Inside a sealed tube of 38 mm bore, a 55 g camera module has to be held on the tube's axis from the rear cap alone, and its 2 W of heat led to that cap; 3,000 a year. From the centre of the cap's inner face, z forward, the cap has two M2.5 threads at x = ±8.3 and a central hole through which a 4 mm cable enters. The module is 26 mm square and 26 mm long, begins at z = 10 and has two M2.5 threads in its underside, y = −13, at z = 16 and 30. Ahead of it, from z = 36, stands a lens barrel of 28 mm diameter, which reaches 1 mm lower than the underside. The air inside is dry, and a jerk on the drone loads the camera with three times its weight, 1.6 N.

The load is tiny, so heat and space decide. An angle bent from 1.5 mm aluminium 5052 does both jobs: the foot lies flat on the cap and the shelf lies flat under the module. Over a path of about 30 mm, 2 W through a section of 23 x 1.5 mm costs some 13 K.

The shelf's top is 13 mm below the axis, so the lens sits in the middle. Its lower corners come 18.5 mm from the axis at a width of 23 mm, which leaves 0.5 mm to the tube's bore.

The shelf is 35 mm long and supports nearly the whole module; it stops 1 mm short of the lens barrel. An 8 mm hole in the foot passes the cable. Four 2.9 mm holes clear the M2.5 screws and leave a little play to line the camera up.

It is laser-cut and needs one bend, with an inner radius equal to the sheet's thickness.

CAD program (OpenSCAD, mm):

```openscad
// Camera bracket. Its foot lies on the cap, z = 0, and its shelf carries the camera.

$fn = 96;

cap_spigot = 7;
bracket_t = 1.5;
bracket_w = 23;
bracket_l = 35;
bracket_screw_x = 8.3;
module_half = 13;
bracket_up = 7;
bracket_hole = 8;
bracket_clear = 2.9;
module_screws = [23, 37];

t = bracket_t;
shelf = -module_half;

function arc(c, r, from, to, n = 24) =
    [for (i = [0:n]) let (a = from + (to - from) * i / n) c + r * [cos(a), sin(a)]];

// The foot and the shelf, joined by a bend with one centre for both radii.
module side() {
    bend = [shelf + t, 2 * t];
    polygon(concat(
        [[bracket_up, 0], [bracket_up, t]],
        arc(bend, t, 270, 180),
        [[shelf, bracket_l], [shelf - t, bracket_l]],
        arc(bend, 2 * t, 180, 270)
    ));
}

// A hole through a sheet that is centred on z = 0.
module hole(d) {
    cylinder(d = d, h = t + 1, center = true);
}

difference() {
    rotate([90, 0, 90])
        linear_extrude(bracket_w, center = true)
            side();

    translate([0, 0, t / 2]) {
        hole(bracket_hole);
        for (x = [-1, 1] * bracket_screw_x)
            translate([x, 0, 0])
                hole(bracket_clear);
    }

    for (z = module_screws)
        translate([0, shelf - t / 2, z - cap_spigot])
            rotate([90, 0, 0])
                hole(bracket_clear);
}
```
